- Front piece of a pinch valve. It holds a silicone tube, 1.6 mm bore and 3.2 mm outside, while a sprung plunger shuts it.
- Heights count forward from the boss face it stands on. The boss is 47 mm across, with a 16 mm opening on the valve's axis.
- Behind the boss's 4 mm wall is a solenoid with M2 threads 11 mm left and right of the axis.
- Plunger: a 15 mm steel disc, pushed forward with 9.7 N. Its face must stop at 11 mm and leave the tube 1.2 mm. Open, it stands at 8 mm.
- A 3 mm pin on the plunger, 5 mm below the axis, carries a button. The button's 6 mm neck ends at 20.5 mm and moves back to 17.5 mm.
- The tube lies level across the axis. Gloved fingers lay it in without threading an end, and it must not slip out.
- Wiped with 70% ethanol; 200 a year.

The closed gap decides whether the line shuts, so one part holds both ends of it. The plunger stops on a shoulder at 11 mm, and a ridge on the anvil stands at 12.2 mm. The ridge has a 1 mm radius and crosses the tube, which puts the 9.7 N on a short length.

The tube drops behind the anvil through a 60° opening at the top. Its ends lie in a 4.8 mm cross slot, under two wings that stop it rising. The anvil is a tongue held only from below. Its root, 10 x 4 mm or more, sees at most 9.7 x 2.4 / 26.7 = 0.9 MPa.

These undercuts, at 200 a year, suit sintered PA12, which stands the ethanol. The plunger's bore is 15.6 mm, because a printed bore needs about 0.3 mm of play a side. A 6.6 mm groove in the front makes room for the pressed button's neck. The screw heads are sunk behind the tube.

CAD program (build123d, mm):

```python
"""Valve head. The origin is on the valve's axis, in the boss face; z points forward and y up, so BACK means up here."""

from math import cos, radians, sin
from build123d import *

BACK = (0, 1, 0)
ON = (Align.CENTER, Align.CENTER, Align.MIN)
CUT = Mode.SUBTRACT


def polar(r, angle):
    return r * cos(radians(angle)), r * sin(radians(angle))


def along(way, *point):
    return Plane(point, z_dir=way).location


HEAD_D = 27
HEAD_L = 17
PINCH_AT = 11
PINCH_GAP = 1.2
STROKE = 3
PINCHER_D = 15
VALVE_SCREWS = [(-11, 0), (11, 0)]
PUSH_DROP = 5

flange, tube = 4, 2.4
with BuildPart() as head:
    with BuildSketch(Plane.XZ):
        Polygon((0, 0), (HEAD_D / 2, 0), (HEAD_D / 2, flange - 1), (12.5, flange), (11.5, HEAD_L - 2), (10, HEAD_L), (0, HEAD_L), align=None)
    revolve(axis=Axis.Z)
    Cylinder(PINCHER_D / 2 + 0.3, PINCH_AT, align=ON, mode=CUT)
    with BuildSketch(Plane.XY.offset(PINCH_AT - STROKE - 0.5)):  # the tube drops in behind the anvil and lies under two wings
        Circle(9)
        split(bisect_by=Plane.XZ.offset(tube), keep=Keep.BOTTOM)
        Rectangle(HEAD_D, 2 * tube)
    extrude(amount=HEAD_L, mode=CUT)
    with BuildSketch(Plane.XY.offset(flange + 1)):
        Polygon((0, 0), polar(20, 60), polar(20, 120), align=None)
    extrude(amount=HEAD_L, mode=CUT)
    with BuildSketch(Plane.XY.offset(PINCH_AT + PINCH_GAP + 0.8)):  # anvil
        with Locations((0, 1)):
            Circle(5)
            Rectangle(10, 10, align=(Align.CENTER, Align.MAX))
    extrude(amount=7)
    with Locations(along(BACK, 0, -tube - 1, PINCH_AT + PINCH_GAP + 1)):  # pinching ridge
        Cylinder(1, 8, align=ON)
    with BuildSketch(Plane.XY.offset(HEAD_L)):
        with Locations((0, -4)):
            SlotOverall(16.4, 6.6, rotation=90)
    extrude(amount=4, mode=CUT)
    with Locations((0, -PUSH_DROP)):
        Hole(1.75)
    with Locations([(*at, HEAD_L) for at in VALVE_SCREWS]):
        CounterBoreHole(1.2, 2.2, HEAD_L - 2)

result = head.part
```
